Between a 25 mm round post and the flat base of a touch console, a joint is needed that leans the console by 11°. The console's lead, 5 mm thick, passes up through the middle from the hollow post. Two M4 x 12 screws come down through 6 mm of base, 14 mm to each side of the centre; the line between them is the axis of the lean. The joint must come off the post by hand for service, with an M5 knob screw. A hand leaning on the console's edge, 118 mm out along the screws' line, presses with 150 N. Dry clinic rooms; 200 a year.

Clamp, lean and cable way fit in one block of 42 mm round aluminium, sawn at 11° on top. A bought tilting joint would add an adjustment that nobody asks for.

From below, a 25.2 mm bore takes 22 mm of post and ends in a shoulder that the post carries. The M5 knob hole goes through the 8.4 mm wall at half that depth. Above the shoulder a 14 mm bore passes the lead.

The M4 holes lie midway between bore and rim, with 5 mm of metal on each side. They are tapped 8.5 mm deep, and the screws use 6 mm. The leaning hand tips the base about the joint's rim with 150 N × 97 mm = 14.6 N m, which puts about 400 N on the farther screw, or 46 MPa. Aluminium threads hold that at this depth.

The model, in CadQuery:

```python
"""Console neck."""

import math

import cadquery as cq

SIDES = (-1, 1)
PITCH = {3: 0.5, 4: 0.7, 5: 0.8, 6: 1, 8: 1.25, 10: 1.5, 12: 1.75}
PIPE_D = 25
CONSOLE_TILT = 11
NECK_D, NECK_L, NECK_TOP, NECK_KNOB = 42, 22, 14, 11
NECK_BORE = 14
NECK_PITCH = 28
NECK_TAP = 8.5

tilt = math.radians(CONSOLE_TILT)
NECK_FACE = cq.Plane(
    origin=(0, 0, NECK_TOP),
    xDir=(math.cos(tilt), 0, -math.sin(tilt)),
    normal=(math.sin(tilt), 0, math.cos(tilt)),
)
NECK_SCREWS = [(0, s * NECK_PITCH / 2) for s in SIDES]

r, bore, top = NECK_D / 2, PIPE_D / 2 + 0.1, 2 * NECK_TOP
neck = (
    cq.Workplane("XZ")
    .polyline([
        (bore + 0.5, -NECK_L),
        (r, -NECK_L),
        (r, top),
        (NECK_BORE / 2, top),
        (NECK_BORE / 2, 0),
        (bore, 0),
        (bore, 0.5 - NECK_L),
    ])
    .close()
    .revolve(360, (0, 0), (0, 1))
)
above = cq.Workplane(NECK_FACE).rect(2 * NECK_D, 2 * NECK_D).extrude(top)
knob_hole = cq.Workplane("YZ", origin=(r, 0, -NECK_KNOB)).circle(5 / 2).extrude(-r)
screw_holes = cq.Workplane(NECK_FACE).pushPoints(NECK_SCREWS).circle(4 / 2).extrude(-NECK_TAP)
tap_holes = (
    cq.Workplane(NECK_FACE)
    .pushPoints(NECK_SCREWS)
    .circle((4 - PITCH[4]) / 2)
    .extrude(-(NECK_TAP + 2.5))
)

result = neck.cut(above).cut(knob_hole).cut(screw_holes).cut(tap_holes)
```
